This is the wall of a router's control cabinet, 40 a year. The floor plate is 420 x 1100 mm and 5 mm thick; the roof's underside is at z = 1368. Datum: the middle of the floor's front edge, underside; y back, z up.

- Left: doorway, y 60 to 1040. Its hinges screw to the rear wall at x = -181, z = 205, 685 and 1165, ±18.
- Front: two panels with bodies of 328 x 164 mm at z = 1222 and 1022; 22 mm buttons at x = -85 and 45, z = 855; a 22 mm cable gland at x = -85, z = 400; a pendant, screwed at x = -90, z = 535 and 715.
- Fans of 120 mm at x = ±95: front z = 85, rear z = 1250.
- Rear: 22 mm main switch at z = 900 and socket at x = 100, z = 120; 32 mm mains gland at z = 120.
- Right: 90 mm cable way at y = 690, z = 95; M6 earth strap to the machine's bed at y = 840, z = 95; 25 kg of switchgear on a mounting plate of 26 kg, which is welded to the wall.
- Abrasive dust.

Dust favours few seams, so front, right side and rear are one sheet: 2 mm DC01, laser-cut with its larger openings and folded with four bends. The flat blank is about 2050 x 1363 mm. It is welded to floor and roof, then powder-coated. A patch 20 mm across round the earth strap's 6.6 mm hole is masked on the outside and stays bare, as paint there would insulate the strap.

The left side stays open. There the sheet turns in by 60 mm at front and rear, which frames the 980 mm doorway, stiffens its free edges and gives a door seal something to bear on.

The panel windows are 330 x 166 mm, 1 mm clear of the bodies all round. Buttons, switch and sockets share one hole size, 22.3 mm. The fans have 100 mm openings.

A 2 mm wall is too thin to tap. Panels, fans and pendant therefore screw into pressed-in M4 clinch nuts, and the hinges and cable duct into M5 ones. The holes for these nuts are drilled in a jig after folding, and the screws can be undone from outside.

The model, in build123d:

```python
"""Cabinet shell."""

from build123d import *

UP = (0, 0, 1)
FRONT = (0, -1, 0)
BACK = (0, 1, 0)
LEFT = (-1, 0, 0)


def span(size, middle=0):
    return middle - size / 2, middle + size / 2


def row(pitch, count, middle=0):
    return [middle + pitch * (k - (count - 1) / 2) for k in range(count)]


def grid(xs, ys, zs):
    """All points with these coordinates; each is one number or several."""
    xs, ys, zs = (v if isinstance(v, (list, tuple)) else [v] for v in (xs, ys, zs))
    return [(x, y, z) for x in xs for y in ys for z in zs]


def moved(place, points):
    return [tuple((place * Pos(p)).position) for p in points]


CLEAR = {3: 3.4, 4: 4.5, 5: 5.5, 6: 6.6, 8: 9, 10: 11, 12: 13.5, 16: 17.5}
CLINCH_HOLE = {4: 5.4, 5: 6.4}
SHEET, BEND_R = 2, 2  # thickness and inner bend radius
COLUMN_Y = 590
OUT_Z = 165
DUCT_HOLE = 90
CABINET = Pos(-2190, -100, 70)
CAB_W, CAB_D, CAB_H, CAB_FLOOR, CAB_RETURN = 420, 1100, 1370, 5, 60
DOOR_OUT = 17
DOOR = CABINET * Pos(-CAB_W / 2 - DOOR_OUT, 0, 0)
LEAF_T = 4
LEAF_HOLES = (48, 36)
HINGE_Z = row(480, 3, CAB_H / 2)
HINGES = [Pos(-LEAF_T / 2, CAB_D + LEAF_T / 2, z) for z in HINGE_Z]
WALL_LEAF_SCREWS = grid(LEAF_HOLES[0], -LEAF_T / 2, span(36))
PANEL = (360, 196, 8)
PANEL_Z = (1222, 1022)
PANEL_LAP = 16
PANEL_SCREWS = grid(span(344), 0, span(180))
BUTTON_AT = grid((-85, 45), 0, 855)
BUTTON_HOLE = 22.3
PENDANT_AT, PENDANT, SOCKET_AT = (-90, 0, 625), (76, 40, 160), (-85, 0, 400)
FAN_AT = grid(span(190), 0, 85) + grid(span(190), CAB_D, 1250)
FAN_HOLE = 100
FAN_SCREWS = 104
DUCT_SCREWS = grid(0, span(130), span(100))
DUCT_AT = (CAB_W / 2, COLUMN_Y - CABINET.position.Y, OUT_Z - CABINET.position.Z)
INLET_AT = (0, CAB_D, 120)
GLAND_D = 32
ISOLATOR_AT = (0, CAB_D, 900)
GUARD_AT = (100, CAB_D, 120)  # socket for the fence's gate switch and stop buttons
STRAP_Y = -150
CUT = Mode.SUBTRACT
ON_BASE = (Align.CENTER, Align.CENTER, Align.MIN)


def facing(point, way):
    return Plane(point, z_dir=way).location


def shifted(points, way, by):
    return [tuple(Vector(p) + Vector(way) * by) for p in points]


def boss(points, way, d, length, mode=Mode.ADD):
    with Locations(*[facing(p, way) for p in points]):
        Cylinder(d / 2, length, align=ON_BASE, mode=mode)


def drill(points, way, d, depth):
    boss(points, way, d, depth, CUT)


def across(axis, at):
    """The sketch plane square to an axis; it is drawn in (y, z), (x, z) or (x, y)."""
    return {"x": Plane.YZ.offset(min(at)), "y": Plane.XZ.offset(-max(at)), "z": Plane.XY.offset(min(at))}[axis]


def prism(axis, at, outline, radius=0, mode=Mode.ADD):
    with BuildSketch(across(axis, at)) as shape:
        with BuildLine():
            Polyline(*outline, close=True)
        make_face()
        if radius:
            fillet(shape.vertices(), radius)
    extrude(shape.sketch, abs(at[1] - at[0]), dir=across(axis, at).z_dir, mode=mode)


def oblong(u, v):
    return [(u[0], v[0]), (u[1], v[0]), (u[1], v[1]), (u[0], v[1])]


def window(axis, at, u, v, radius):
    prism(axis, at, oblong(u, v), radius, CUT)


def fold(axis, at, line, t=SHEET):
    """Folded sheet. The line is its outer face and turns left at each bend."""
    points = [Vector(p) for p in line]
    lefts = [Vector(a.Y - b.Y, b.X - a.X).normalized() for a, b in zip(points, points[1:])]
    inner = [p + (m + n) * (t / (1 + m.dot(n))) for p, m, n in zip(points, lefts[:1] + lefts, lefts + lefts[-1:])]
    with BuildSketch(across(axis, at)) as shape:
        with BuildLine():
            FilletPolyline(*points, radius=max(BEND_R, t) + t)
            FilletPolyline(*inner, radius=max(BEND_R, t))
            Line(points[0], inner[0])
            Line(points[-1], inner[-1])
        make_face()
    extrude(shape.sketch, abs(at[1] - at[0]), dir=across(axis, at).z_dir)


def wall_screws(y):
    """The M4 screws of the front or the rear wall."""
    fans = [p for x, at, z in FAN_AT if at == y for p in grid(span(FAN_SCREWS, x), y, span(FAN_SCREWS, z))]
    return fans if y else fans + [p for z in PANEL_Z for p in shifted(PANEL_SCREWS, UP, z)] + moved(Pos(PENDANT_AT), grid(0, 0, span(PENDANT[2] + 20)))


WALL_HINGE_HOLES = [p for at in HINGES for p in moved(CABINET.inverse() * DOOR * at, WALL_LEAF_SCREWS)]

half, low, top = CAB_W / 2, CAB_FLOOR, CAB_H - SHEET
with BuildPart() as shell:
    fold("z", (low, top), [(-half, CAB_RETURN), (-half, 0), (half, 0), (half, CAB_D), (-half, CAB_D), (-half, CAB_D - CAB_RETURN)])
    for z in PANEL_Z:
        window("y", (0, SHEET), span(PANEL[0] - 2 * PANEL_LAP + 2), span(PANEL[1] - 2 * PANEL_LAP + 2, z), 2)
    drill([*BUTTON_AT, SOCKET_AT], BACK, BUTTON_HOLE, SHEET)
    drill([ISOLATOR_AT, GUARD_AT], FRONT, BUTTON_HOLE, SHEET)
    for y, way in ((0, BACK), (CAB_D, FRONT)):
        drill([at for at in FAN_AT if at[1] == y], way, FAN_HOLE, SHEET)
        drill(wall_screws(y), way, CLINCH_HOLE[4], SHEET)
    drill(shifted([DUCT_AT], FRONT, STRAP_Y), LEFT, CLEAR[6], SHEET)
    drill(WALL_HINGE_HOLES, FRONT, CLINCH_HOLE[5], SHEET)
    drill([DUCT_AT], LEFT, DUCT_HOLE, SHEET)
    drill(moved(Pos(DUCT_AT), DUCT_SCREWS), LEFT, CLINCH_HOLE[5], SHEET)
    drill([INLET_AT], FRONT, GLAND_D + 0.5, SHEET)

result = shell.part
```
